Splash water must not get past the touchscreen of a cleaning robot's console. Design the seal between the screen's glass and the frame in front of it.

Centre everything on the screen. The glass is flat, 248 × 160 mm. The frame's window is 236 × 148 mm with 4 mm corner radii, and a narrow plastic lip round it, 3 mm wide, faces the glass. Once the screen's four screws are tight, 2 mm remain between lip and glass.

The screws hold in plastic, so the seal must not push hard. Nothing may show inside the window. The screen is fitted by hand from behind, face down, and may be changed once or twice in its life. 1,000 a year.

The gap is fixed at 2 mm and the screws are weak, so the seal has to be soft and thicker than the gap. I take closed-cell foam, 3 mm thick. It is squeezed by a third, which takes up unevenness in the lip without loading the plastic, and it does not soak up water.

The frame is 248 × 160 mm outside, in line with the glass, and its opening is 238 × 150 mm. That leaves a band 5 mm wide all round, of which the lip squeezes the inner 2 mm. Its outer corners have a 10 mm radius and its inner ones 5 mm, so the band keeps its width there.

The opening is 1 mm larger than the window on every side, to keep the foam out of sight. Foam that is die-cut and laid by hand easily sits 0.5 mm out and bulges a little when squeezed; if the opening only matched the window, all of that would show.

It is cut in one piece on a steel-rule die and has no joint to leak. One face is self-adhesive and goes on the glass first; it cannot slip while the screen is lowered in by hand.

CAD program (FreeCAD, mm):

```python
"""Screen gasket."""

import FreeCAD as App
import Part
from FreeCAD import Vector

FOAM_T = 3
SCREEN_WINDOW = (-118, -74, 118, 74, 4)


def slab(corners, depth):
    """A plate with rounded corners, drawn up from z = 0."""
    u0, v0, u1, v1, radius = corners
    box = Part.makeBox(u1 - u0, v1 - v0, depth, Vector(u0, v0, 0))
    uprights = [e for e in box.Edges if e.BoundBox.ZLength > depth / 2]
    return box.makeFillet(radius, uprights)


def grown(corners, by):
    u0, v0, u1, v1, radius = corners
    return (u0 - by, v0 - by, u1 + by, v1 + by, radius + by)


# outline, window and thickness
rim = grown(SCREEN_WINDOW, 6)
window = grown(SCREEN_WINDOW, 1)  # its edge stays 1 behind the lip's, out of sight
thick = FOAM_T

frame = slab(rim, thick).cut(slab(window, thick))

result = frame
Part.show(result)
```
